The main body of a motorized milling spindle holds the motor between the front and rear bearing seats, 257 mm apart, and slides from the front into a machine head with a 120 H6 bore and eight M6 threads on a 132 mm circle. From the front joint, the head's face lies at 29 mm, both seats have 95.98 mm spigots, the O-ringed motor jacket (95.87 mm) goes in from the rear to lie at 34 to 214 mm, and on a 106 mm circle five services pass right through at 11.25, 145, 180, 232.5 and 315°, while water comes from the rear at 78.75°, circles the front seat at 18 mm, cools the jacket from 55 to 199 mm and leaves at 258.75°; spent oil joins the 180° passage at 243 mm. It sees fluid spray and a 1,000 N side load 72.5 mm ahead of the head's face, and 300 are made a year.

The services have to run inside the wall, because nothing behind the head's face may be wider than 120 mm. A 96 mm bore leaves 12 mm, and a 5.2 mm drilling on the 106 mm circle then has 2.4 mm to the bore and 4.4 mm to the outside.

The part is turned from 42CrMo4 bar, ground outside, honed inside and nickel-plated against the fluid. Five drillings run the full 257 mm, 49 diameters, so they are gun-drilled. The water drillings stop near radial holes, which are drilled from outside and closed by M5 plugs.

O-rings must pass these radial holes during assembly. The bore is therefore relieved by 0.5 mm at 18, 55, 199 and 243 mm, with 18° ramps, so that no hole edge cuts a ring. That still leaves 1.9 mm to the drillings.

The flange is 148 mm across and 23 mm thick, with 14 mm left under the sunk M6 heads. Two M6 jacking holes push the close-fitting body out of the head.

The part in FreeCAD (millimetres):

```python
"""Housing. z runs to the rear from the front joint; the X_ stations count from a face 35 mm ahead of it."""

import FreeCAD as App
import Part
from FreeCAD import Vector
from math import cos, radians, sin, tan

EDGE = 0.4  # chamfer on turned edges
WIDE_EDGE = 0.8  # chamfer on the flange and the bore
CLEAR = 1  # radial cutters start this far outside the surface


def evenly(count, first=0):
    return [first + 360 * k / count for k in range(count)]


def ring(radius, *angles):
    return [(radius * cos(radians(a)), radius * sin(radians(a))) for a in angles]


BODY_D, NOSE_D, FLANGE_D = 120, 118, 148  # the body goes into the machine's head: 120 h6
BORE = 96
RING_L = 10
COVER_L = 10
FRONT_SEAT_L = 15
HOUSING_L = 257
X_COVER = RING_L
X_FRONT_SEAT = X_COVER + COVER_L
X_HOUSING = X_FRONT_SEAT + FRONT_SEAT_L
X_REAR_SEAT = X_HOUSING + HOUSING_L
WALL_R, PASSAGE_D = 53, 5.2
SEAL_AIR = 11.25
WATER_IN = 78.75
EXHAUST = 180
COOLANT = 232.5
WATER_OUT = WATER_IN + 180
FRONT_OIL = 315
PROBE = 145  # the lead of the front bearing's temperature probe
TO_NOSE = [SEAL_AIR, EXHAUST, COOLANT, FRONT_OIL, PROBE]
RELIEF_W, RELIEF_DEEP, RAMP = 5, 0.5, 18
PLUG, PLUG_DRILL, PLUG_L, PLUG_RUN_OUT = 5, 4.2, 4, 3.2  # M5 set screws, set in sealant, close the cross drillings
FRONT_SCREWS = ring(WALL_R, *evenly(8, 22.5))  # M5
REAR_SCREWS = ring(WALL_R, *evenly(4, 65))  # M5
TIE_SCREWS = ring(WALL_R, *evenly(4, 25))  # M6, through all rear sections

X_SEAT_WATER = 53
FLANGE_FROM, FLANGE_TO, BOLT_R = 6, 29, 66
X_JACKET_SCREW, JACKET_SCREW = 73, 90
X_BOND, BONDS, BOND_HEAD, BOND_SUNK = 74.5, (205, 287), 11.2, 0.6  # two screws draw the jacket's bare land onto the housing and earth the core
X_WATER_IN, X_WATER_OUT, X_REAR_DRAIN = 90, 234, 278
BOLTS = ring(BOLT_R, *evenly(8, 22.5))


def relief(z):
    """(radius, z) along a shallow groove with ramps, which lets O-rings pass a cross hole."""
    half = RELIEF_W / 2
    ramp = RELIEF_DEEP / tan(radians(RAMP))
    r = BORE / 2
    return [(r, z - half - ramp), (r + RELIEF_DEEP, z - half), (r + RELIEF_DEEP, z + half), (r, z + half + ramp)]


def half_section():
    nose, flange, body, bore = NOSE_D / 2, FLANGE_D / 2, BODY_D / 2, BORE / 2
    outside = [
        (nose - EDGE, 0), (nose, EDGE), (nose, FLANGE_FROM),
        (flange - WIDE_EDGE, FLANGE_FROM), (flange, FLANGE_FROM + WIDE_EDGE),
        (flange, FLANGE_TO - WIDE_EDGE), (flange - WIDE_EDGE, FLANGE_TO),
        (body, FLANGE_TO), (body, HOUSING_L - EDGE), (body - EDGE, HOUSING_L),
    ]
    inside = [(bore + WIDE_EDGE, 0), (bore, WIDE_EDGE)]
    for x in (X_SEAT_WATER, X_WATER_IN, X_WATER_OUT, X_REAR_DRAIN):
        inside += relief(x - X_HOUSING)
    inside += [(bore, HOUSING_L - WIDE_EDGE), (bore + WIDE_EDGE, HOUSING_L)]
    points = outside + inside[::-1] + outside[:1]
    return Part.Face(Part.makePolygon([Vector(r, 0, z) for r, z in points]))


def point_length(d, angle=140):
    return d / 2 / tan(radians(angle / 2))


def twist_drill(d, depth, start, way, angle=140):
    point = Part.makeCone(d / 2, 0, point_length(d, angle), start + way * depth, way)
    return Part.makeCylinder(d / 2, depth, start, way).fuse(point)


def core(d, pitch):
    """The stock drill for a thread."""
    return round(d - pitch + 0.001, 1)


def axial(depth):
    """To the rear if depth is positive."""
    return Vector(0, 0, 1 if depth > 0 else -1)


def flat_holes(places, z, depth, d):
    return [Part.makeCylinder(d / 2, abs(depth), Vector(x, y, z), axial(depth)) for x, y in places]


def tapped_holes(places, z, depth, d, pitch):
    """Tapped to depth, and drilled three pitches further."""
    drills = [twist_drill(core(d, pitch), abs(depth) + 3 * pitch, Vector(x, y, z), axial(depth)) for x, y in places]
    return flat_holes(places, z, depth, d) + drills


def passages(z, depth, *angles):
    return flat_holes(ring(WALL_R, *angles), z, depth, PASSAGE_D)


def cross_drill(angle, z, outer, inner, d, thread=0, thread_depth=0, sink=0):
    """A radial hole from radius outer down to inner, its mouth tapped to thread_depth or countersunk to sink."""
    outward = Vector(cos(radians(angle)), sin(radians(angle)), 0)
    start = outward * (outer + CLEAR) + Vector(0, 0, z)
    way = outward * -1
    cutters = [twist_drill(d, outer - inner + CLEAR, start, way, 118)]
    if thread:
        cutters.append(Part.makeCylinder(thread / 2, thread_depth + CLEAR, start, way))
    if sink:
        cutters.append(Part.makeCone(sink / 2 + CLEAR, 0, sink / 2 + CLEAR, start, way))
    return cutters


def plugged(angle, z, outer, inner, sunk=0.3):
    return cross_drill(angle, z, outer, inner, PLUG_DRILL, PLUG, sunk + PLUG_L + PLUG_RUN_OUT)


flange_l = FLANGE_TO - FLANGE_FROM
holes = [twist_drill(6.6, flange_l, Vector(x, y, FLANGE_FROM), Vector(0, 0, 1)) for x, y in BOLTS]  # bolt holes
holes += flat_holes(BOLTS, FLANGE_FROM, 9, 10.5)  # counterbores
holes += tapped_holes(ring(BOLT_R, *evenly(2)), FLANGE_FROM, flange_l, 6, 1)  # jacking holes M6
holes += tapped_holes(FRONT_SCREWS, 0, 12.5, 5, 0.8)  # M5 for the front seat
holes += tapped_holes(REAR_SCREWS, HOUSING_L, -12, 5, 0.8)  # M5 for the rear seat
holes += tapped_holes(TIE_SCREWS, HOUSING_L, -12, 6, 1)  # M6 for the tie screws
holes += passages(0, HOUSING_L, *TO_NOSE)
holes += passages(HOUSING_L, X_SEAT_WATER - 3 - X_REAR_SEAT, WATER_IN)
holes += passages(0, X_WATER_IN + 3 - X_HOUSING, WATER_OUT)
holes += passages(HOUSING_L, X_WATER_OUT - 3 - X_REAR_SEAT, WATER_OUT)

cross = []
for a in (WATER_IN, WATER_OUT):
    cross += plugged(a, X_SEAT_WATER - X_HOUSING, FLANGE_D / 2, BORE / 2 - 1, 6)
for a, x in ((WATER_OUT, X_WATER_IN), (WATER_OUT, X_WATER_OUT), (EXHAUST, X_REAR_DRAIN)):
    cross += plugged(a, x - X_HOUSING, BODY_D / 2, BORE / 2 - 1)
cross += cross_drill(JACKET_SCREW, X_JACKET_SCREW - X_HOUSING, BODY_D / 2, BORE / 2 - 3, 4.2, 5, 14)
for a in BONDS:
    cross += cross_drill(a, X_BOND - X_HOUSING, BODY_D / 2, BORE / 2 - 1, 5.5, sink=BOND_HEAD + 2 * BOND_SUNK)

piece = half_section().revolve(Vector(0, 0, 0), Vector(0, 0, 1), 360)
for cutter in holes + cross:
    piece = piece.cut(cutter)

result = piece
Part.show(result)
```
